A pair of these arms, one on each side, carries the arcing blade of a load-break switch from the hinge of the main blades, and each arm takes up to about 1.4 kN along its length, either way, at the end of every stroke. From the hinge axis and the pole's mid-plane, the arm turns on an M8 bolt against a face 15 mm off the plane, holds a 30 mm long roller on an M5 bolt at 53 mm, and clamps the 4 mm thick arcing blade, centred on the plane, with M5 bolts at 199 and 218 mm. The switch works indoors for 2,000 operations, and 1,800 arms are needed a year.

The arm must come in from 15 mm off the mid-plane to 2 mm, and that step of 13 mm decides the strength. With both ends held, 1.4 kN bends it with 1,400 × 6.5, or 9.1 N·m. A strip of 22 × 3 mm has 33 mm³, so 276 MPa, plus 21 MPa of direct load. That rules out mild steel, and S355 has little to spare, so the step goes on the list for the endurance test.

I slant the step at 45° with inside radii of 6 mm, twice the thickness, to spare the outer fibres. It ends about 185 mm from the hinge, so both clamping bolts sit on flat strip.

The arm is laser-cut, bent on the brake and zinc-plated. Both arms of a pair are the same piece, one turned round. The hinge hole is 8.2 mm, the others 5.5 mm.

The part in OpenSCAD (millimetres):

```openscad
// Carrier. A stepped strip from the hinge bolt; a pair of them clamps the arcing blade.

$fn = 96;
eps = 0.01;

CLEAR_5 = 5.5;  // clearance hole for M5
TONGUE_W = 22;
BLADE_T = 4;
BLADE_HOLE = 8.2;
BLADE_OUT = TONGUE_W / 2 + BLADE_T;
CARRIER_W = 22;
CARRIER_T = 3;
CARRIER_STEP = 182;
CARRIER_L = 227;
CARRIER_BOLTS = [199, 218];
CARRIER_BEND = 45;  // the step slants
CARRIER_R = 6;
CARRIER_OUT = BLADE_OUT + CARRIER_T;
CARRIER_CORNER = 7;
ROLLER_R = 53;
ARC_T = 4;

outer = BLADE_OUT + CARRIER_T / 2;
inner = (ARC_T + CARRIER_T) / 2;
half = CARRIER_W / 2;
run = (outer - inner) / tan(CARRIER_BEND);

function arc(centre, r, from, to, steps = 12) =
    [for (i = [0 : steps]) let (a = from + (to - from) * i / steps)
        centre + r * [cos(a), sin(a)]];

function reversed(points) = [for (i = [len(points) - 1 : -1 : 0]) points[i]];

// One face of the folded sheet, from top to bottom, at a distance from its middle.
function face(shift) =
    let (r = CARRIER_R + CARRIER_T / 2, setback = r * tan(CARRIER_BEND / 2))
    concat(
        [[outer + shift, half + eps]],
        arc([outer - r, run - CARRIER_STEP + setback], r + shift, 0, -CARRIER_BEND),
        arc([inner + r, -CARRIER_STEP - setback], r - shift, 180 - CARRIER_BEND, 180),
        [[inner + shift, -CARRIER_L - eps]]
    );

// The section of the sheet, with the inside radius at each bend.
module folded() {
    polygon(concat(face(CARRIER_T / 2), reversed(face(-CARRIER_T / 2))));
}

// The strip seen along x, with its rounded ends and holes.
module outline() {
    difference() {
        offset(r = CARRIER_CORNER) offset(delta = -CARRIER_CORNER)
            translate([-half, -CARRIER_L])
                square([CARRIER_W, CARRIER_L + half]);
        circle(d = BLADE_HOLE);
        for (r = concat([ROLLER_R], CARRIER_BOLTS))
            translate([0, -r])
                circle(d = CLEAR_5);
    }
}

module carrier() {
    intersection() {
        rotate([90, 0, 0])
            linear_extrude(CARRIER_W + 2 * eps, center = true)
                folded();
        rotate([90, 0, 90])
            linear_extrude(CARRIER_OUT + eps)
                outline();
    }
}

carrier();
```
